What touches the floor under a 38.5 kg robot that boxes? It needs grip on mats and hard floors, and some cushioning when a foot lands.

It goes under a flat metal foot plate. Datum: the ankle, projected on the plate; x points to the toes. The shoe's covers end 0.3 mm above the plate's underside. Their edge runs from x -83 to 146, and is 80 wide at the heel and 88 at the toes. The plate ends about 3.5 mm inside that edge.

Six screw heads stand out below the plate, 6.6 across and 2.9 high, at (104, ±35), (48, ±33) and (-68, ±17). They must never touch the floor.

Don't stand out more than 3 mm beyond the covers, and stay under 10 mm thick. One foot at times carries the whole weight. Left and right feet are alike, so we need 800 a year.

Grip and cushioning both point to rubber. The part is flat and equally thick all over, so it is cut from sheet with a steel-rule die, holes and all. It needs no mould.

The screw heads set the thickness. At 6 mm, 3.1 mm of rubber is left to wear before the 2.9 mm heads touch the floor. So the sole must be replaced when it is worn to 4 mm, with 1.1 mm still to spare. The holes are 7.2, so a 6.6 head fits with 0.3 all round.

The outline is two arcs and their tangents: radius 41 at the heel and 45 at the toes, 231 mm long in all. It stands about 1 mm beyond the covers, so the rubber meets an obstacle first. It is symmetrical about x and fits either foot.

The plate backs about 15,600 mm² of the rubber, and there the full 378 N presses with just 0.024 MPa. The flat top is bonded to the plate. The outer 4.5 mm overhangs it, and can bend up 0.3 mm before it meets the covers.

The part in build123d (millimetres):

```python
"""Sole. z = 0 is the ankle roll axis, 38 above the foot plate's underside; x and y are as in the brief."""

import math
from build123d import *

SOLE = 44  # ankle roll axis to the floor
SOLE_T = 6
SOLE_OUTLINE, SOLE_HOLE = ((-43, 0), 41, (102, 0), 45), 7.2
SHOE_SCREWS = {"toe": ((104, 35), (104, -35)), "instep": ((48, 33), (48, -33)), "heel": ((-68, 17), (-68, -17))}


def polar(r, angle):
    return r * math.cos(math.radians(angle)), r * math.sin(math.radians(angle))


def pear(a, ra, b, rb):
    """Two circles and their common tangents."""
    way = math.degrees(math.atan2(b[1] - a[1], b[0] - a[0]))
    spread = math.degrees(math.acos((ra - rb) / math.dist(a, b)))
    on = lambda centre, r, angle: Vector(centre) + Vector(polar(r, way + angle))
    with BuildSketch() as outline:
        with BuildLine():
            ThreePointArc(on(a, ra, spread), on(a, ra, 180), on(a, ra, -spread))
            Line(on(a, ra, -spread), on(b, rb, -spread))
            ThreePointArc(on(b, rb, -spread), on(b, rb, 0), on(b, rb, spread))
            Line(on(b, rb, spread), on(a, ra, spread))
        make_face()
    return outline.sketch


FOOT_FLOOR = SOLE_T - SOLE


def sole_outline():
    with BuildSketch() as outline:
        add(pear(*SOLE_OUTLINE))
        with Locations([spot for spots in SHOE_SCREWS.values() for spot in spots]):
            Circle(SOLE_HOLE / 2, mode=Mode.SUBTRACT)
    return outline.sketch


at = Pos()
outline = sole_outline()
z0 = -SOLE
z1 = FOOT_FLOOR
draft = 0

with BuildPart() as piece:
    with BuildSketch(Plane(at * Pos(0, 0, z0))):
        add(outline)
    extrude(amount=z1 - z0, taper=draft)

result = piece.part
```
